A robot's resolver electronics sit in a milled aluminium box at its foot, where coolant splashes, and this lid has to keep them dry to IP64. The box's rim is 148 by 104 with 4 mm corners, and its only fixings are four M4 threads at ±66 and ±44 from the centre; a soft rubber gasket, 1.5 thick, lies between and should be squeezed to 1.2 all the way round. The lid comes off for service, and 1,500 are made a year.

With screws only in the corners, the lid must press the gasket over a free span of 132. Thickness matters most here: a 4 mm sheet is more than twice as stiff as one of 3 mm. Even so, 4 mm is too thin over solid rubber. On the rim's long sides, which are 6 wide, a soft grade takes about 0.34 N/mm² to squeeze this far, or 4 N/mm for both sides together. That would bow a 3 mm lid by 5 × 4 × 132⁴ / (384 × 70,000 × 234) = 1 mm and this one by 0.4, and the whole squeeze is only 0.3, so midway the gasket would hardly be pressed. The gasket's designer is therefore asked for closed-cell sponge rubber, still 1.5 thick, that takes no more than 0.03 N/mm² at 1.2, or 0.36 N/mm for both sides. Over this a 3 mm lid would still bow by 0.09, nearly a third of the squeeze; at 4 mm the bow is 5 × 0.36 × 132⁴ / (384 × 70,000 × 555), or about 0.04. A 5 mm lid wouldn't fit: along one long side, a flange of the robot's sheet drum stands 6 in front of the rim. Gasket and lid take 5.2 of this, and 5.5 while the lid is slid in over the loose gasket. Sponge this soft holds each screw back with only some 20 N, and would be crushed at the corners. So an aluminium ring, 8 across and 1.2 thick with a 4.5 bore, is to lie round each screw and stop the lid there. The gasket's designer is asked for these four rings too, and for 8.5 holes in the gasket to take them. The robot's model still has the solid gasket and no rings, and until both are changed this lid hardly presses the gasket midway. Whether the squeeze stays even midway between the screws is still to be tested.

The outline follows the box, so no edge stands out to catch a hand or hold coolant. Four plain 4.5 holes leave the M4 screws some play, and their edges keep 5.75 of metal to the outside.

Aluminium 5052 matches the box, so wet joints don't form a corroding pair, and it anodises well. Laser cutting needs no tool for a flat part like this. Tumbling takes off the burr before anodising, which also protects the gasket.

CAD program (CadQuery, mm):

```python
"""Data box lid."""

import cadquery as cq

DATA_LENGTH = 148
DATA_WIDTH = 104
LID_SHEET = 4  # stiff enough over a sponge gasket; 5 would meet the drum's flange
CORNER_RADIUS = 4
LID_HOLE = 4.5
LID_SPOTS = [(u, v) for u in (-66, 66) for v in (-44, 44)]

result = (
    cq.Workplane("XY")
    .box(DATA_LENGTH, DATA_WIDTH, LID_SHEET, centered=(True, True, False))
    .edges("|Z")
    .fillet(CORNER_RADIUS)
    .faces(">Z")
    .workplane(origin=(0, 0, LID_SHEET))
    .pushPoints(LID_SPOTS)
    .hole(LID_HOLE)
)
```
